The probe arm of a micropositioner tilts for coarse height. This part carries the tilting link on the upright slide. Sizes in mm from the centre of the slide's front face; x forward, z up.

- Slide: 18 wide, M2.5 threads at z ±9.
- Link: steel, 10 wide, 7.8 high, reaching 20 behind its pivot. It turns without play on two M2.5 cone-point screws at x 31.5, z −10.5, and tilts 3° up and 15° down.
- An M3 thumbscrew at x 40.7 presses the link from above. It must not turn by itself.
- A spring, 6.5 across, stands on the link 12 behind the pivot and pushes up with 22 to 46 N. It is 12.6 long with the link level, its foot 2.9 below the pivot.
- An insulator of 5 radius turns above the link's end, about x 56.8.
- 500 a year; room air, 15–35 °C.

Spring and thumbscrew both press the link down, so the pivot has to hold it up. Its load is 46·(1 + 12/9.2) = 106 N, or 53 N a side. The link lies in a slot 10.2 mm wide between cheeks 2.9 mm thick, and each pivot screw's mean thread pressure is 53/(2.5·2.7) = 8 MPa. That is easy for 6061-T6, which is milled and anodised.

The slot's roof is 6 mm thick. It gives the thumbscrew 6 mm of thread and takes a stepped cup 4.8 mm deep for the spring. The cup's narrow end, 6.8 mm across, centres the coils. A set screw from the nose brakes the thumbscrew with a nylon tip.

A flange rises at the rear for the upper slide screw. The lower screw sits inside the slot and is reached with the link out. With the link level, the nose ends 1.4 mm short of the turning insulator. Below, the cheeks slope up towards the nose.

CAD program (CadQuery, mm):

```python
"""Arm root. The origin is the middle of its rear lower edge, 15.3 below the centre of the slide's front face."""

import cadquery as cq

M2_5, M3 = 2.5, 3
PITCH = {M3: 0.5}
CLEAR_D = 2.9
SEAT_D = 4.8
GRIP = 3.3
SLIDE_SCREW_X = 9
ROOT_DROP, ROOT_W, ROOT_L, ROOT_H = 15.3, 16, 50.4, 15.7
FLANGE_T, FLANGE_H, KNEE_X, ROOF_Z = 10.4, 28.5, 31, 9.7
FLANGE_GRIP, FORK_W, FORK_R = 7.4, 10.2, 2.2
PIVOT_X, PIVOT_Z, THUMB_X = 31.5, 4.8, 40.7
DRAG_Z = (ROOF_Z + ROOT_H) / 2  # the key reaches this set screw at full tilt
TILT_SPRING_X = -12
CUP_D = 8
ROOF_CUP_H = 4.8
CUP_SEAT_D, CUP_SEAT_H = 6.8, 1.2  # centres its end coils

root = (
    cq.Workplane("XZ")
    .polyline([(0, 0), (KNEE_X, 0), (ROOT_L, ROOF_Z), (ROOT_L, ROOT_H), (FLANGE_T, ROOT_H),
               (FLANGE_T, FLANGE_H), (0, FLANGE_H)])
    .close()
    .extrude(ROOT_W / 2, both=True)
)

# the fork that the link lies in
fork = (
    cq.Workplane("XY", origin=(GRIP, 0, 0))
    .box(ROOT_L, FORK_W, ROOF_Z, centered=(False, True, False))
    .edges("|Z")
    .fillet(FORK_R)
)
root = root.cut(fork)

# slide screws
upper = cq.Workplane("YZ", origin=(0, 0, ROOT_DROP + SLIDE_SCREW_X))
lower = cq.Workplane("YZ", origin=(0, 0, ROOT_DROP - SLIDE_SCREW_X))
root = (
    root.cut(upper.circle(CLEAR_D / 2).extrude(FLANGE_T))
    .cut(lower.circle(CLEAR_D / 2).extrude(GRIP))
    .cut(upper.workplane(offset=FLANGE_GRIP).circle(SEAT_D / 2).extrude(FLANGE_T - FLANGE_GRIP))
)

# pivot and thumb screw
pivot = cq.Workplane("XZ", origin=(PIVOT_X, 0, PIVOT_Z)).circle(M2_5 / 2).extrude(ROOT_W / 2, both=True)
thumb = cq.Workplane("XY", origin=(THUMB_X, 0, ROOF_Z)).circle(M3 / 2).extrude(ROOT_H - ROOF_Z)
root = root.cut(pivot).cut(thumb)

# drag set screw: tapping drill, then thread
drag = cq.Workplane("YZ", origin=(ROOT_L, 0, DRAG_Z))
root = (
    root.cut(drag.circle((M3 - PITCH[M3]) / 2).extrude(-(ROOT_L - THUMB_X + 1)))
    .cut(drag.circle(M3 / 2).extrude(-(ROOT_L - THUMB_X + 0.2)))
)

# tilt spring cup
cup = cq.Workplane("XY", origin=(PIVOT_X + TILT_SPRING_X, 0, ROOF_Z))
root = (
    root.cut(cup.circle(CUP_D / 2).extrude(ROOF_CUP_H - CUP_SEAT_H))
    .cut(cup.circle(CUP_SEAT_D / 2).extrude(ROOF_CUP_H))
)

result = root
```
